The rear end of a toy satellite is closed by a cap that also carries three small nozzles. The cap bears on a ribbed ring 16 mm across, and a 4 mm ribbed peg stands 2.8 mm out of the ring's centre to hold it. Each nozzle is 4.6 mm across its mouth and plugs in from behind with a 2 mm ribbed peg, 1.8 mm long. Children press all of this together by hand, and the nozzles must not touch one another. Indoor use; 100,000 caps a year.

The cap starts 16.6 mm across, just over the ring, and flares to 20.6 mm, so that it finishes the body with a visible edge. It is 4.6 mm long.

Three nozzle sockets sit evenly on a circle of 4.2 mm radius. Their centres are then 7.3 mm apart, which leaves 2.7 mm between the 4.6 mm mouths. The rear wall is 1.8 mm thick, to match the nozzles' pegs.

A central hub has a socket 3 mm deep for the 2.8 mm peg. Round it the cap is hollowed from the front, where the ring hides the opening. The flared wall still grows from 1.2 mm to about 2.7 mm, and that is where sink might show.

All sockets lie along the axis. The piece is moulded in ABS, opening that way and parting at its widest line, with no slides.

The part in FreeCAD (millimetres):

```python
"""Tail cap."""

import math
import FreeCAD as App
import Part
from FreeCAD import Vector

WALL = 1.2
LEAD = 0.3  # lead-in chamfers
PIN_D = 2.0
SPIGOT_D = 4.0
BAND_R = 8.1
TAIL_CAP_L, THRUSTER_AT, THRUSTER_ANGLES = 4.6, 4.2, (60, 180, 300)
Z = Vector(0, 0, 1)


def polar(r, angle):
    return r * math.cos(math.radians(angle)), r * math.sin(math.radians(angle))


def socket(at, way, d, depth):
    """A hole from its mouth inward, with a lead-in."""
    r, lead = d / 2, min(LEAD, d / 12)
    mouth = Part.makeCone(r + lead, r, lead, at, way)
    return mouth.fuse(Part.makeCylinder(r, depth - lead, at + way * lead, way))


part = Part.makeCone(BAND_R + 0.2, BAND_R + 0.25, 0.6).multiFuse([
    Part.makeCone(BAND_R + 0.25, 10.3, TAIL_CAP_L - 1.6, Vector(0, 0, 0.6)),
    Part.makeCone(10.3, 10.2, 1, Vector(0, 0, TAIL_CAP_L - 1)),
]).removeSplitter()
rim = [e for e in part.Edges if e.CenterOfMass.z > TAIL_CAP_L - 0.01]
part = part.makeFillet(0.3, rim)

pocket = Part.makeCylinder(7.1, TAIL_CAP_L - 1.8)
pocket = pocket.cut(Part.makeCylinder(SPIGOT_D / 2 + WALL, TAIL_CAP_L - 1.8))
part = part.cut(pocket)
part = part.cut(socket(Vector(0, 0, 0), Z, SPIGOT_D, 3))
for angle in THRUSTER_ANGLES:
    part = part.cut(socket(Vector(*polar(THRUSTER_AT, angle), TAIL_CAP_L), -Z, PIN_D, 1.9))

result = part.removeSplitter()
Part.show(result)
```
